Each end of a tester's hand strap hangs on a short flexible link, and that link is your part. Two per tester make 4,000 a year.

Put the origin in the middle of the link's eye for a fixed steel pin, 3 mm in diameter. The pin crosses a gap 21 mm wide between two rubber-covered lugs, which reach 7 mm outward from its axis. Behind the pin, the case's rubber wall stands 4.3 mm from that axis. At the other end is a welded oval loop of 3.5 mm wire, with a straight bar 21 mm long. The loop is 33.5 mm long overall, so it can't enter the gap and has to hang clear of the lugs.

The link swings on the pin and pulls with up to 150 N. The pin is open at one end until the case is closed, but the loop never opens. Expect dust, sweat and 0 to 40 °C.

The link has to bend every way and not rattle, so it is 20 mm webbing, 1.2 mm thick. It leaves 1 mm of play in the gap. It is hot cut, threaded through the closed loop and folded. It slips onto the pin later.

The loop's bar sits 12.25 mm from the pin's axis. Less 7 mm of lug and half the wire, that leaves 3.5 mm clear when the link is pulled straight outward.

The band goes twice round the pin and once round the loop. This gives four layers side by side, and stitching through all of them shuts the link in a very short length. The two ends are 9.5 mm long. The inner turn round the pin has a 1.85 mm radius and passes easily over it; the turn round the loop has 2.5 mm. Drawn tight, the two layers reach 1.5 + 2 × 1.2 = 3.9 mm from the pin's axis, which leaves 0.4 mm to the wall behind it.

Two runs share the pull at the loop: 75 N on 20 × 1.2 mm is 3.1 MPa. About 71 mm of webbing makes one link.

The model, in build123d:

```python
"""Webbing tab. It is tacked through all four layers while the pin's eye is still empty and lies flat.

The origin is the middle of the pin's eye. When the link is pulled, the pin's axis lies at x = -0.25.
"""

from build123d import *

WEB_T = 1.2
WEB_W = 20
WEB_PLAY = 0.1
WIRE_D = 3.5
EYE_R, LAP_SHIFT = WIRE_D / 2 + WEB_PLAY, (WEB_T + WEB_PLAY) / 2
TAB_SPAN = 12
TAB_TAIL = 9.5


def webbing(width, legs, radii):
    """A band that starts on the side y < 0 of a bar at the origin, and runs its legs with a half turn of each inner radius between them."""
    with BuildPart() as p:
        with BuildLine():
            y = -radii[0] - WEB_T / 2
            start = last = Line((legs[0], y), (0, y))
            for leg, r in zip(legs[1:], radii):
                turn = JernArc(last @ 1, last % 1, r + WEB_T / 2, -180)
                last = Line(turn @ 1, turn @ 1 + (turn % 1) * leg)
        with BuildSketch(Plane(start @ 0, x_dir=(0, 0, 1), z_dir=start % 0)):
            Rectangle(width, WEB_T)
        sweep()
    return p.part


TAB_BAND = WEB_W, (TAB_TAIL, TAB_SPAN - LAP_SHIFT, TAB_SPAN - LAP_SHIFT, TAB_TAIL), (EYE_R, EYE_R + LAP_SHIFT, EYE_R + 2 * LAP_SHIFT)

result = webbing(*TAB_BAND)
```
